Each of a bag gripper's two jaws hangs on a turning shaft. An air cylinder swings the shaft through this piece.

- Shaft: 30 mm bright steel bar. The piece must turn with it, without play, for the gripper's life.
- Cylinder: 80 mm stroke, 1,870 N at 6 bar. Its fork has a gap of 16 mm and a 16 mm pin, and is open to 38 mm behind the pin.
- Swing: the jaw opens by 50°. The cylinder should stay nearly level, and its force should have much the same lever at both ends.
- The load reverses at every bag, in cement dust.
- Two per gripper, 800 a year.

Stroke and swing settle the length. If the pin moves equally to both sides of upright, 80 mm over 50° needs 40 / sin 25° = 95 mm. The pin is then at the same height at both ends, so the cylinder stays level there, and its lever is 86 mm at the ends and 95 mm in the middle.

I laser-cut the lever from 15 mm S355 plate, which fits the 16 mm fork. The eye's radius of 19 mm stays well inside the fork's 38 mm. Pressure on the pin is 1,870 / (16 x 15) = 8 MPa.

A key alone would work loose under reversing load, so the lever is welded to the shaft. Its 30.2 mm hole slips over the bar, and a 5 mm fillet on both sides bears 1,870 x 0.095 = 178 N m at about 18 MPa. The hub's radius of 28 mm leaves 13 mm round the shaft for that weld. The pin's hole is reamed.

CAD program (CadQuery, mm):

```python
"""Jaw lever."""

import math
import cadquery as cq


def polar(radius, angle):
    return radius * math.cos(math.radians(angle)), radius * math.sin(math.radians(angle))


class JAW:
    shaft = 30
    plate = 15
    opening = 50
    lever = 95
    pin = 16


LEVER_ANGLE = 90 - JAW.opening / 2
LEVER_PIN = polar(JAW.lever, LEVER_ANGLE)  # with the jaw shut

JAW_HUB = 28
PIN_END = 19

# the straight sides touch both round ends at this angle from the lever's centre line
TOUCH = math.degrees(math.acos((JAW_HUB - PIN_END) / JAW.lever))


def on_pin_end(angle):
    x, y = polar(PIN_END, angle)
    return LEVER_PIN[0] + x, LEVER_PIN[1] + y


# welded to its shaft, with a fillet of 5 all round on both sides
lever = (
    cq.Workplane("XY")
    .moveTo(*polar(JAW_HUB, LEVER_ANGLE - TOUCH))
    .lineTo(*on_pin_end(LEVER_ANGLE - TOUCH))
    .threePointArc(on_pin_end(LEVER_ANGLE), on_pin_end(LEVER_ANGLE + TOUCH))
    .lineTo(*polar(JAW_HUB, LEVER_ANGLE + TOUCH))
    .threePointArc(polar(JAW_HUB, LEVER_ANGLE + 180), polar(JAW_HUB, LEVER_ANGLE - TOUCH))
    .close()
    .extrude(JAW.plate)
    .faces(">Z")
    .workplane(origin=(0, 0, JAW.plate))
    .hole(JAW.shaft + 0.2)
    .pushPoints([LEVER_PIN])
    .hole(JAW.pin)
)

result = lever
```
